- Carries the drive from a belt pulley into the wave generator of a robot's wrist reducer.
- Positions along the axis, from the reducer's output face:
  - 686 tail bearing (bore 6 mm), 0 to 5
  - wave generator hub, bore 8 mm, 15 to 22, no keyway
  - 698 bearing (bore 8 mm), 23 to 29
  - lip seal for 8 mm, 29.5 to 34.5
  - pulley, bore 8 mm with a 3 mm keyway, 35.5 to 48.5
- 2.25 N m at peak, 5,000 rpm. The belt pulls up to 300 N.
- The wave generator pulls the shaft toward the tail bearing. Both bearings' outer rings are backed, and 0.3 mm of end play is wanted.
- Greased inside the seal, dry outside.
- 600 a year.

Five neighbours in 48.5 mm settle most of this shaft. It is turned from C45 in two set-ups, hardened where the seal's lip runs, and ground on its seats.

A collar 11 mm across and 1 mm wide separates the wave generator from the 698 bearing and stops outward movement. The step to the 6 mm tail journal lies at 5.3 mm, so the shaft moves 0.3 mm before it bears on the tail bearing.

The wave generator has no keyway, so its seat is 8.024 mm for a press fit. The pulley takes a 3 × 10 mm key in a slot 1.8 mm deep. There the torque gives about 16 × 2,250 / (π × 6.2³) = 48 MPa. The belt, 16 mm outside the bearing's middle, bends the 8 mm section with 300 × 16 / 50 = 96 MPa. C45 carries both.

The model, in build123d:

```python
"""J5 input shaft. z runs toward the pulley from the middle of the arm, so the reducer's output face lies at z = 20."""

import math
from typing import NamedTuple
from build123d import *

FLANGE = 97
LEAD = 0.5  # lead-in chamfers
SLIP, TIGHT = 0.02, 0.012  # off the radius of a pilot, and on that of a ground press fit
K5, N7, G6 = 0.003, 0.005, 0.01  # on the radius of a ball bearing's journal, off that of its housing, and off that of a journal on which it slides
FLOAT = 0.06  # off the radius of a support's pilot, which lines up on its bearing before it is bolted
END_PLAY = 0.3  # behind a support bearing's sliding inner ring, so that only the reducer sets the link's place along its axis
KEY = {8: (3, 1.2), 14: (5, 2), 19: (6, 2.5)}  # DIN 6885 key on a shaft: width, height above the shaft; an 8 mm shaft has the 3 mm key of the servo motors
CENTRE = [(0, 0)]


class Reducer(NamedTuple):
    """Lengths run from the output face."""
    body: float
    length: float
    flange: float
    flange_t: float
    output: float
    hub_t: float
    cup: float
    mouth: float
    bore: float
    wave_t: float
    proud: float = 2  # the output stands so far out of the case
    cycloidal: bool = False


J2_GEAR = Reducer(151, 60, 184, 26, 130, 24, 120, 140, 36, 12, 5, True)  # size 60
J3_GEAR = Reducer(113, 57, 138, 12, 96, 20, 82, 90, 26, 16, 4, True)  # size 25
WRIST_GEAR = Reducer(70, 30, 70, 8, 50, 10, 48, 54, 13 - 2 * N7, 7)  # flat strain wave, size 20
J5_GEAR = WRIST_GEAR._replace(hub_t=12, proud=4)  # its output is the wrist's pilot
BELTS = {"J1": (32, 48, 355, 25), "J3": (32, 40, 575, 16), "J4": (20, 32, 255, 10), "J5": (20, 20, 500, 10), "J6": (20, 20, 350, 10)}
BEARINGS = {"6822": (110, 140, 16), "6814": (70, 90, 10), "6806": (30, 42, 7), "6902": (15, 28, 7), "698": (8, 19, 6), "686": (6, 13, 5)}
LIP_SEALS = {"J1": (190, 220, 12), "J2": (115, 140, 12), "J3": (75, 90, 8), "J4": (110, 120, 7), "J5": (32, 42, 4), "J6": (68, 78, 5),
             "J3 input": (15, 25, 5), "Wrist input": (8, 16, 5)}
J2_SEAT = 108
TUBE_FLANGE = {"J1": (86, 3), "J4": (68, 3)}
J2_COVER_FOOT = {1: 127, -1: 148}  # where the covers' bosses bear
ARM_HALF = 78
J3_SEAT = 93
J2_OUT = 74
HUB_NEAR = 52
HUB_NEAR_STEPS = [(148, ARM_HALF - J2_OUT), (124, ARM_HALF - HUB_NEAR + 1)]
J3_COVER_FOOT, J3_BELT = 113, 127
LINK_HALF = 65
J3_OUT = J3_SEAT + J3_GEAR.flange_t - J3_GEAR.length
J3_SLEEVE_SEAT = 61
ELBOW_NEAR_STEPS = [(108, LINK_HALF - J3_SLEEVE_SEAT), (84, 22)]
FORK_FACE = 54
WRIST_BELT = 57
J5_OUT, J5_SEAT = 20, 20 + WRIST_GEAR.length
J5_SLEEVE_SEAT = 33
J6_OUT, J6_SEAT = 78, 44
HUB_END, FLANGE_D, FLANGE_DISC = 85, 80, 92
HEAD_ROOM_D, HEAD_ROOM = 49, HUB_END + 1.5  # in the tool flange's back, over the heads of the hub's screws
TOOL_PILOT = 50
TOOL_RECESS = 25
TOOL_PILOT_FIT = 0.01  # off the pilot's radius: the middle of h8
MITRE_MOUNT = 20
MITRE_BORE = 6
CROSS_PIN, CROSS_PIN_Z = (2, 14), 16  # through each mitre gear and its shaft
DRUM_HUB = 60
DRUM_BORE = 48
DRUM_TOP = 162
DRUM_FLANGE = 102
DRUM_FLANGE_T = 6


def outline(circles, inset=0):
    """The closed line that runs anticlockwise round circles (x, y, r); a negative r is a hollow corner."""
    rounds = [(Vector(x, y), r - inset) for x, y, r in circles]
    if len(rounds) == 1:
        return Wire.make_circle(rounds[0][1], Plane(rounds[0][0]))
    runs = []
    for (a, ra), (b, rb) in zip(rounds, rounds[1:] + rounds[:1]):
        out = (b - a).normalized().rotate(Axis.Z, -math.degrees(math.acos((ra - rb) / (b - a).length)))
        runs.append((a + out * ra, b + out * rb))
    return Wire([edge for (p, q), (s, _) in zip(runs, runs[1:] + runs[:1]) for edge in (Edge.make_line(p, q), Edge.make_tangent_arc(q, q - p, s))])


def sketch(circles, inset=0, at=Location()):
    return at * Face(outline(circles, inset))


def corners(profile):
    """A profile's points (r, z), with the chamfers that some carry as a third number."""
    points = []
    for k, (r, z, *chamfer) in enumerate(profile):
        here = Vector(r, z)
        ends = [here + (Vector(*other[:2]) - here).normalized() * chamfer[0] for other in (profile[k - 1], profile[(k + 1) % len(profile)])] if chamfer else [here]
        points += [(p.X, p.Y) for p in ends]
    return points


def section(profile, at=Location()):
    """Half of a round part's section, to revolve about z."""
    return at * Face(Wire.make_polygon([(r, 0, z) for r, z in corners(profile)]))


def cut(tool, face, points):
    add([face * Pos(x, y) * tool for x, y in points], mode=Mode.SUBTRACT)


def drilled(face, points, diameter, depth):
    cut(Solid.make_cylinder(diameter / 2, depth, Plane.XY.offset(-depth)), face, points)


def sleeve_profile(flange, seat_z, thick, joint, bearing, end, bore):
    """A hollow pivot: its flange pilots in the inner link, then come the seal's track and the bearing's journal."""
    track, journal, shoulder = LIP_SEALS[joint][0] / 2, BEARINGS[bearing][0] / 2 - G6, end - BEARINGS[bearing][2] - END_PLAY
    return [(bore / 2, seat_z, 1), (flange / 2 - SLIP, seat_z, LEAD), (flange / 2 - SLIP, seat_z + thick, LEAD), (track, seat_z + thick),
            (track, shoulder, 1), (journal, shoulder), (journal, end, LEAD), (bore / 2, end, 1.5)]


def support_profile(gear, seat_z, thick, bearing, start, end, dome, face, hole):
    """The housing of a support bearing, which bolts to the near cheek as the reducer does to the far one."""
    outside = BEARINGS[bearing][1] / 2 - N7
    return [(outside, start, 1), (gear.body / 2 - FLOAT, start, LEAD), (gear.body / 2 - FLOAT, seat_z), (gear.flange / 2, seat_z, LEAD), (gear.flange / 2, seat_z + thick, LEAD),
            (dome / 2, seat_z + thick), (dome / 2, face, 1), (hole / 2, face, 2), (hole / 2, end + 1), (round(outside) - 4, end + 1), (round(outside) - 4, end), (outside, end)]


def tube_profile(joint, outside, bore, length):
    """A cable tube, with its flange above z = 0."""
    flange, thick = TUBE_FLANGE[joint]
    return [(bore / 2, -length, 0.8), (outside / 2, -length, 0.3), (outside / 2, 0), (flange / 2 - 0.1, 0), (flange / 2 - 0.1, thick, LEAD), (bore / 2, thick, 1.5)]


J2_BEARING_END, J3_BEARING_END, J5_BEARING_END = 118, 94, 53
J2_BACK, J3_BACK = J2_OUT + J2_GEAR.length, J3_OUT + J3_GEAR.length
J3_GEAR_TOP = J3_BACK - 3  # where the input gear stops against its shaft's collar
J3_BEARINGS, J5_BEARING, J5_TAIL_BEARING = (104, 117), 43, J5_OUT  # where each begins
J5_TAIL_SHOULDER = J5_TAIL_BEARING + BEARINGS["686"][2] + END_PLAY  # stops the shaft when the wave generator pulls it into the cup
J5_SPIGOT, J5_BOSS, DRUM_SEAT = J5_SEAT - 2, FORK_FACE + 0.5, J2_BEARING_END - DRUM_FLANGE_T
CROSS_BEARINGS = (MITRE_MOUNT, 47)
SHAFT_END = WRIST_BELT + BELTS["J5"][3] + 1.5
FLANGE_T = 8
SEAT_698, SEAT_6902, SEAT_6806 = (BEARINGS[size][1] / 2 - N7 for size in ("698", "6902", "6806"))
PROFILES = {
    "J1 cable tube": tube_profile("J1", 50, 46, 112),
    "J4 cable tube": tube_profile("J4", 25, 22, 78),
    "J2 sleeve": sleeve_profile(HUB_NEAR_STEPS[0][0], J2_OUT, FLANGE_T, "J2", "6822", J2_BEARING_END, 100)[:-1] + [(DRUM_FLANGE / 2, J2_BEARING_END, LEAD), (DRUM_FLANGE / 2, DRUM_SEAT), (50, DRUM_SEAT)],
    "J2 cable drum": [(DRUM_BORE / 2, DRUM_SEAT, LEAD), (DRUM_FLANGE / 2 - 0.03, DRUM_SEAT, LEAD), (DRUM_FLANGE / 2 - 0.03, J2_BEARING_END, LEAD), (DRUM_HUB / 2, J2_BEARING_END), (DRUM_HUB / 2, DRUM_TOP, 1.5), (DRUM_BORE / 2, DRUM_TOP, LEAD)],
    "J3 sleeve": sleeve_profile(ELBOW_NEAR_STEPS[0][0], J3_SLEEVE_SEAT, FLANGE_T, "J3", "6814", J3_BEARING_END, 60),
    "J2 support": support_profile(J2_GEAR, J2_SEAT, 10, "6822", 90, J2_BEARING_END, 150, J2_COVER_FOOT[1], DRUM_FLANGE + 2),
    "J3 support": support_profile(J3_GEAR, J3_SEAT, FLANGE_T, "6814", 76, J3_BEARING_END, 113, J3_COVER_FOOT, 62),
    "J2 grease cap": [(0, J2_BACK - 2), (J2_GEAR.mouth / 2 - SLIP, J2_BACK - 2, LEAD), (J2_GEAR.mouth / 2 - SLIP, J2_BACK), (J2_GEAR.flange / 2, J2_BACK, LEAD),
                      (J2_GEAR.flange / 2, J2_BACK + FLANGE_T, LEAD), (75, J2_BACK + FLANGE_T), (75, J2_COVER_FOOT[-1], 1), (0, J2_COVER_FOOT[-1])],
    "J3 input housing": [(SEAT_6902, J3_BACK - 2, LEAD), (J3_GEAR.mouth / 2 - SLIP, J3_BACK - 2, LEAD), (J3_GEAR.mouth / 2 - SLIP, J3_BACK), (J3_GEAR.flange / 2, J3_BACK, LEAD),
                         (J3_GEAR.flange / 2, J3_COVER_FOOT, LEAD), (21, J3_COVER_FOOT), (21, 124, LEAD), (SEAT_6902, 124, LEAD), (SEAT_6902, J3_BEARINGS[1]), (12.5, J3_BEARINGS[1], 0.3), (12.5, 111), (SEAT_6902, 111)],
    "J3 input shaft": [(0, J3_GEAR_TOP - 19), (7 + 2 * K5, J3_GEAR_TOP - 19, LEAD), (7 + 2 * K5, J3_GEAR_TOP), (9, J3_GEAR_TOP), (9, J3_BEARINGS[0]), (7.5 + K5, J3_BEARINGS[0]), (7.5 + K5, 124, 0.3), (7 - TIGHT, 124), (7 - TIGHT, 144, LEAD), (0, 144)],
    "J5 input cover": [(SEAT_698, J5_BEARING, 0.3), (12.5, J5_BEARING, 0.3), (12.5, J5_SPIGOT), (J5_GEAR.mouth / 2 - SLIP, J5_SPIGOT, LEAD), (J5_GEAR.mouth / 2 - SLIP, J5_SEAT), (42, J5_SEAT, 0.3),
                       (42, FORK_FACE, 0.3), (13, FORK_FACE), (13, J5_BOSS), (8, J5_BOSS, 0.3), (8, J5_BEARING + 6), (SEAT_698, J5_BEARING + 6)],
    "J5 input shaft": [(0, J5_TAIL_BEARING), (3 + K5, J5_TAIL_BEARING, 0.3), (3 + K5, J5_TAIL_SHOULDER), (4 + TIGHT, J5_TAIL_SHOULDER, 0.3), (4 + TIGHT, J5_BEARING - 1), (5.5, J5_BEARING - 1),
                       (5.5, J5_BEARING), (4 + K5, J5_BEARING), (4 + K5, SHAFT_END, LEAD), (0, SHAFT_END)],
    "J5 sleeve": [(SEAT_698, MITRE_MOUNT, 0.3), (14, MITRE_MOUNT, LEAD), (14, 28), (22 - SLIP, 28, LEAD), (22 - SLIP, J5_SLEEVE_SEAT), (31, J5_SLEEVE_SEAT, 0.3), (31, J5_SLEEVE_SEAT + 5, 0.3), (16, J5_SLEEVE_SEAT + 5),
                  (16, 46 - END_PLAY, 0.3), (15 - G6, 46 - END_PLAY), (15 - G6, J5_BEARING_END, LEAD), (SEAT_698, J5_BEARING_END, 0.3), (SEAT_698, CROSS_BEARINGS[1]),
                  (8, CROSS_BEARINGS[1], 0.3), (8, MITRE_MOUNT + 6), (SEAT_698, MITRE_MOUNT + 6)],
    "J5 support": [(SEAT_6806, 42, LEAD), (WRIST_GEAR.body / 2 - FLOAT, 42, LEAD), (WRIST_GEAR.body / 2 - FLOAT, J5_SEAT), (42, J5_SEAT, 0.3), (42, FORK_FACE, 0.3), (24, FORK_FACE), (24, FORK_FACE + 1),
                   (19, FORK_FACE + 1), (19, J5_BEARING_END), (SEAT_6806, J5_BEARING_END)],
    "J6 cross shaft": [(0, 8), (3 - TIGHT, 8, 0.3), (3 - TIGHT, MITRE_MOUNT), (4 + K5, MITRE_MOUNT, 0.3), (4 + K5, J5_BEARING_END), (5.5, J5_BEARING_END), (5.5, WRIST_BELT - 1.5),
                       (4 - TIGHT, WRIST_BELT - 1.5), (4 - TIGHT, SHAFT_END, LEAD), (0, SHAFT_END)],
    "J6 input housing": [(SEAT_698, MITRE_MOUNT, 0.3), (15 - SLIP, MITRE_MOUNT, LEAD), (15 - SLIP, J6_SEAT), (WRIST_GEAR.body / 2 - 0.1, J6_SEAT, LEAD), (WRIST_GEAR.body / 2 - 0.1, J6_SEAT + 4, 0.3),
                         (WRIST_GEAR.mouth / 2 - SLIP, J6_SEAT + 4), (WRIST_GEAR.mouth / 2 - SLIP, J6_SEAT + 6, LEAD), (SEAT_698, J6_SEAT + 6, 0.3), (SEAT_698, J6_SEAT), (8, J6_SEAT), (8, MITRE_MOUNT + 6), (SEAT_698, MITRE_MOUNT + 6)],
    "J6 input shaft": [(0, 8), (3 - TIGHT, 8, 0.3), (3 - TIGHT, MITRE_MOUNT), (4 + K5, MITRE_MOUNT, 0.3), (4 + K5, J6_SEAT + 6), (5.5, J6_SEAT + 6), (5.5, J6_SEAT + 7), (4 + TIGHT, J6_SEAT + 7), (4 + TIGHT, 58, LEAD), (0, 58)],
    "Output hub": [(0, J6_OUT), (WRIST_GEAR.output / 2, J6_OUT), (WRIST_GEAR.output / 2, J6_OUT - 1.5, 0.3), (LIP_SEALS["J6"][0] / 2, J6_OUT - 1.5, 1), (LIP_SEALS["J6"][0] / 2, HUB_END, LEAD),
                   (TOOL_RECESS / 2 - SLIP, HUB_END), (TOOL_RECESS / 2 - SLIP, HEAD_ROOM + 2.5, LEAD), (0, HEAD_ROOM + 2.5)],
    "Tool flange": [(TOOL_RECESS / 2, HEAD_ROOM, LEAD), (HEAD_ROOM_D / 2, HEAD_ROOM), (HEAD_ROOM_D / 2, HUB_END), (FLANGE_D / 2, HUB_END, LEAD), (FLANGE_D / 2, FLANGE_DISC, 1),
                    (TOOL_PILOT / 2 - TOOL_PILOT_FIT, FLANGE_DISC), (TOOL_PILOT / 2 - TOOL_PILOT_FIT, FLANGE, LEAD), (TOOL_RECESS / 2, FLANGE, LEAD)],
}
KEYS = {14: 16, 8: 10}  # the length of the key on each size of shaft
KEYWAYS = {"J3 input shaft": (14, [J3_BELT + 7, J3_GEAR_TOP - 9]), "J5 input shaft": (8, [WRIST_BELT + 5]), "J6 cross shaft": (8, [WRIST_BELT + 5])}  # shaft, middles: the pulley's comes first


def key_plan(shaft_d):
    width = KEY[shaft_d][0]
    return [(side * (KEYS[shaft_d] - width) / 2, 0, width / 2) for side in (-1, 1)]


def keyway_floors(name):
    shaft_d, middles = KEYWAYS[name]
    width, high = KEY[shaft_d]
    return [Location(Plane((0, shaft_d / 2 + high - width, middle), x_dir=(0, 0, 1), z_dir=(0, 1, 0))) for middle in middles]


def radial_face(radius, z):
    return Location(Plane((radius, 0, z), x_dir=(0, 1, 0), z_dir=(1, 0, 0)))


def turned(name):
    revolve(section(PROFILES[name]), Axis.Z)


name = "J5 input shaft"

with BuildPart() as part:
    turned(name)
    if name in KEYWAYS:
        extrude([sketch(key_plan(KEYWAYS[name][0]), at=floor) for floor in keyway_floors(name)], 10, dir=(0, 1, 0), mode=Mode.SUBTRACT)
    if name.startswith("J6"):
        drilled(radial_face(MITRE_BORE / 2, CROSS_PIN_Z), CENTRE, CROSS_PIN[0], MITRE_BORE)

result = part.part
```
